A seam sensor has to sit beside a robot's welding torch. Your piece stands on the side of a 65 mm square aluminium tube and carries the sensor's round post.

Datum: the middle of four M4 threads in the tube's flat side, 35.4 mm apart both ways. The tube's wall, and so the thread, is 4 mm.

The post's foot is 50 mm across and must sit on a face parallel to the tube's side, 48 mm out from it. Its axis lies 0.35 mm above the datum, toward the robot. Two M6 screws, 24 mm apart, come through the post and reach 8 mm into your piece; their line is turned by 24° from the tube's length, clockwise as seen from the sensor with the robot up.

Post and sensor weigh about 1.5 kg. Someone may lean on the sensor with 100 N, 131 mm out from the tube. Spatter, dust and arc light all round. One for each robot, 200 a year.

A push of 100 N at 131 mm is 13 N m. Over two rows 35.4 mm apart, each M4 screw pulls with 13,100 / (2 x 35.4) = 185 N, which suits even 4 mm of thread.

A solid block is the cheapest stiff shape at this number: 48 x 54 x 66 mm of 6061, milled, with 3 mm chamfers on the four edges that run out from the tube, and 0.44 kg. The 54 mm width gives the post's foot 2 mm to spare on each side.

The M4 heads sink by 27 mm, so M4 x 25 screws reach through the tube's wall with 21 mm of block under the heads. The post's foot half covers these holes, so the block is screwed on before the post. The M6 threads are 14 mm deep for 8 mm of screw.

Black anodising keeps arc light from glaring beside the sensor. The top also has two M5 threads and two 4 mm pin holes, and one side has a shallow groove.

CAD program (build123d, mm):

```python
"""Sensor mount."""

import math
from dataclasses import dataclass
from functools import cache
from build123d import *

METRIC = {3: (0.5, 3.4, 5.5, 2.5, 6.5), 4: (0.7, 4.5, 7, 3, 8), 5: (0.8, 5.5, 8.5, 4, 10), 6: (1, 6.6, 10, 5, 11), 8: (1.25, 9, 13, 6, 15), 10: (1.5, 11, 16, 8, 18)}
PITCH, CLEAR, HEAD, KEY, COUNTERBORE = ({d: row[k] for d, row in METRIC.items()} for k in range(5))
ADAPTER_HEIGHT = 6
POST = 65
POST_FLANGE = 6
POST_WINDOW_AT = 60
POST_CIRCLE = 50
POST_Z = -ADAPTER_HEIGHT - POST_FLANGE
MOUNT_SEAM = (20, 0.6)              # below the block's top, and its depth
MOUNT_PIN, MOUNT_PINS = (4, 8), ((24, -19), (43, -19))      # they stand 0.5 out of the block's top
MOUNT = (48, 54, 66)
MOUNT_AT = -104
SENSOR_AT = -107
SENSOR_TILT = -24
SENSOR_POST_SCREWS = 24
DOWN = (0, 0, -1)


def polar(radius, angle, z=0):
    return (radius * math.cos(math.radians(angle)), radius * math.sin(math.radians(angle)), z)


def outline(*corners, plane=Plane.XY):
    """A polygon; a third number on a corner is its chamfer or, if negative, its radius."""
    with BuildSketch() as sketch:
        Polygon(*[c[:2] for c in corners], align=None)
        for x, y, size in (c for c in corners if len(c) > 2 and c[2]):
            corner = sketch.vertices().sort_by_distance((x, y, 0))[0]
            chamfer(corner, size) if size > 0 else fillet(corner, -size)
    face = sketch.sketch.face()
    return plane * (face if face.normal_at().Z > 0 else -face)


def turn(*corners, mode=Mode.ADD):
    """Revolves corners (radius, z) about the z axis."""
    return revolve(outline(*corners, plane=Plane.XZ), Axis.Z, mode=mode)


@dataclass(frozen=True)
class Holes:
    """Like holes: places are (mouth, direction); depth is the thread's in a blind tapped hole."""
    places: list
    d: float
    depth: float
    pitch: float = 0
    through: bool = True
    counterbore: tuple = ()
    countersink: float = 0
    reamed: bool = False

    core = property(lambda h: round(h.d - h.pitch, 1))
    drilled = property(lambda h: h.depth + (0 if h.through else 2 * h.pitch))
    seats = property(lambda h: [Location(Plane(Vector(at) + Vector(way) * (h.counterbore[1] if h.counterbore else 0), z_dir=-Vector(way))) for at, way in h.places])


def tapped(places, d, depth, through=False):
    return Holes(places, d, depth, PITCH[d], through)


def clearance(places, d, depth, sunk=0, countersunk=False):
    return Holes(places, CLEAR[d], depth, counterbore=(COUNTERBORE[d], sunk) if sunk else (), countersink=2.24 * d if countersunk else 0)


def spot(at, x=0, y=0, z=0):
    return [round(v, 4) + 0 for v in (at * Pos(x, y, z)).position]


def drill(*patterns):
    for h in patterns:
        over = 0.4 if h.countersink else 1 if any(abs(way[2]) < 0.9 for _, way in h.places) else 0
        wall = [(h.d / 2, -over), (h.d / 2, h.depth)]
        if h.counterbore:
            wall[:1] = [(h.counterbore[0] / 2, -over), (h.counterbore[0] / 2, h.counterbore[1]), (h.d / 2, h.counterbore[1])]
        if h.countersink:
            wall[:1] = [(h.countersink / 2 + over, -over), (h.d / 2, (h.countersink - h.d) / 2)]
        if h.drilled > h.depth:
            wall += [(h.core / 2, h.depth), (h.core / 2, h.drilled)]
        cutter = turn((0, -over), *wall, (0, h.drilled), mode=Mode.PRIVATE)
        with Locations(*[Plane(at, z_dir=way) for at, way in h.places]):
            add(cutter, mode=Mode.SUBTRACT)


ROSETTE = polar(POST_CIRCLE / 2, 45)[0]
MOUNT_SCREWS = [(y, POST_Z - POST_WINDOW_AT - z) for z in (ROSETTE, 3 * ROSETTE) for y in (ROSETTE, -ROSETTE)]


def mount_holes():
    face, tilt = POST / 2 + MOUNT[0], Pos(0, 0, SENSOR_AT) * Rot(SENSOR_TILT, 0, 0)
    return [clearance([((face, y, z), (-1, 0, 0)) for y, z in MOUNT_SCREWS], 4, MOUNT[0], sunk=MOUNT[0] - 21),
            tapped([(spot(tilt, face, 0, k * SENSOR_POST_SCREWS / 2), (-1, 0, 0)) for k in (1, -1)], 6, 14),
            tapped([((POST / 2 + x, 6, MOUNT_AT + MOUNT[2] / 2), DOWN) for x in (20, 41)], 5, 9),
            Holes([((POST / 2 + x, y, MOUNT_AT + MOUNT[2] / 2), DOWN) for x, y in MOUNT_PINS], MOUNT_PIN[0], MOUNT_PIN[1], through=False, reamed=True)]


@cache
def make_sensor_mount():
    """x runs out from the tube's axis, and z along the tube toward the robot. The brief's datum lies at (32.5, 0, -107.36)."""
    with BuildPart() as mount:
        with Locations((POST / 2 + MOUNT[0] / 2, 0, MOUNT_AT)):
            Box(*MOUNT)
        chamfer(mount.edges().filter_by(Axis.X), 3)
        y, z, depth = -MOUNT[1] / 2, MOUNT_AT + MOUNT[2] / 2 - MOUNT_SEAM[0], MOUNT_SEAM[1]
        extrude(outline((y + depth, z), (y - depth, z + 2 * depth), (y - depth, z - 2 * depth), plane=Plane.YZ), amount=POST + MOUNT[0], mode=Mode.SUBTRACT)
        drill(*mount_holes())
    return mount.part


result = make_sensor_mount()
```
